Two guide rails, 15 mm high, hang under the 680 mm long table of a dry tool grinder, and a skirt along the front and another along the back must keep abrasive dust off them; both are the same part, 600 a year. Heights count from the table's underside: each long side has a recess 3 mm deep from there up to 13 mm, with solid iron behind it, of which, at the front, only the lowest 10 mm continues deeper than 7 mm, and the highest part of the saddle that passes under a skirt lies at 21.5 mm below. At the front, steel stop dogs slide along the table's face and over the skirt, down to 20 mm below the underside, so nothing may stand out of the recess.

The skirt is a flat strip, 680 x 33 x 3 mm. It fills the 13 mm recess and hangs 20 mm below the table, which covers the rails with 5 mm to spare and clears the saddle by 1.5 mm.

Because the dogs slide over it, the face must not stand out. The strip is 3 mm thick, and seven M4 countersunk screws, 100 mm apart, hold it. A recess of just 3 mm isn't deep enough for it: sheet and recess can each be 0.1 mm off, so the strip could stand out by 0.2 mm and rub on the dogs. The table's designer is therefore asked for a front recess 3.2 mm deep, within 0.05 mm. A sheet of 2.9 to 3.1 mm then lies 0.05 to 0.35 mm below the table's face. The screws' countersinks are 2.25 mm deep, so 3 mm of sheet takes the heads and still leaves 0.75 mm under them. The holes lie 7.5 mm below the top edge, which puts the screws 5.5 mm above the table's underside, in the part of the iron that goes deep.

Paint would add thickness and be scraped off by the dogs. Anodised aluminium needs none and doesn't rust. A laser cuts the outline, and the holes are drilled and countersunk in a jig.

The part in FreeCAD (millimetres):

```python
"""Skirt: y = 0 is its top edge, 13 mm above the table's underside, and z = 0 its outer face."""

import FreeCAD as App
import Part
from FreeCAD import Vector

CLEAR = {4: 4.5, 5: 5.5, 6: 6.6, 8: 9, 10: 11, 14: 15.5}
TABLE_L = 680
SKIRT_H = 33
SKIRT_T = 3  # the table's front recess is to be 3.2 deep, so that the face never stands out
SKIRT_SCREWS_X, SKIRT_SCREW_DROP, SKIRT_SINK_D = range(-300, 301, 100), 7.5, 9

DOWN = Vector(0, 0, -1)

skirt = Part.makeBox(TABLE_L, SKIRT_H, SKIRT_T, Vector(-TABLE_L / 2, -SKIRT_H, -SKIRT_T))
for x in SKIRT_SCREWS_X:
    top = Vector(x, -SKIRT_SCREW_DROP, 0)
    skirt = skirt.cut(Part.makeCylinder(CLEAR[4] / 2, SKIRT_T + 2, top + Vector(0, 0, 1), DOWN))
    # 90 degree countersink: the cone is as high as its radius, and meets the hole 2.25 deep
    skirt = skirt.cut(Part.makeCone(SKIRT_SINK_D / 2, 0, SKIRT_SINK_D / 2, top, DOWN))

result = skirt
Part.show(result)
```
